Air from a dock's vacuum motor leaves through slots in the shell. This part quiets it and catches the carbon dust of the motor's brushes. Datum: the dock's centre on the floor; y back, z up, in mm.

The motor housing's outlet is a tunnel, y −9.5 to 46.5 and z 9.8 to 77, which narrows by about 0.7 a side toward its top. It ends 155.4 from the dock's centre. The shell's inner face is some 2.5 mm further out, with eleven slots, 51.6 long between their round ends and about 2.7 high, at a pitch of 5.45.

The part sits inside the tunnel's mouth and must not be blown out. The air is warm, and the motor runs for short spells at 650 W. 300,000 a year.

Air has to pass with little resistance, so I choose an open-celled foam and use the tunnel's whole section. That is about 37 cm², against 16 cm² for the slots, so the air is slower in the foam than at the shell. The motor's brushes spark, and common open-celled foam burns readily. The sheet is therefore a flame-retardant polyurethane, rated UL 94 HF-1 at 6 mm, as is sold for fan filters; its maker is still to be chosen.

The piece is a plain rectangle, 58 × 69 mm with square corners, die cut from 6 mm sheet; no mould is needed. Die cut foam can be up to 1 mm small. At 56 mm, the width of the tunnel's foot, it could leave a gap of 1 mm there, and rounded corners would leave small openings too: dusty air would pass its edge. At 58 × 69 mm it is squeezed by 1 mm a side at the foot, by about 1.7 a side at the top, where the walls have narrowed, and by 1.8 mm in height. A piece cut 1 mm small still has 0.5 a side at the foot and 0.8 in height. Adhesive holds it against the flow.

Set slightly back from the mouth, it leaves a gap before the shell, where the air can spread to all eleven slots. How much noise 6 mm takes away is still to be tested.

The model, in FreeCAD:

```python
"""Exhaust foam, drawn flat: x and y here are the dock's y and z, and the thickness runs along the dock's x.
z = 0 is the face toward the shell, 154 from the dock's centre."""

import FreeCAD as App
import Part
from FreeCAD import Vector

VENT_Y = (-8.5, 45.5)
BASE_TOP = 9.8


def block(x0, x1, y0, y1, thick):
    return Part.makeBox(x1 - x0, y1 - y0, thick, Vector(x0, y0, 0))


# Larger than the tunnel, which squeezes it: by 1 a side at the foot, and by 1.8 in height
thick = 6  # open-celled polyurethane, UL 94 HF-1
piece = block(VENT_Y[0] - 2, VENT_Y[1] + 2, BASE_TOP, 78.8, thick)

result = piece
Part.show(result)
```
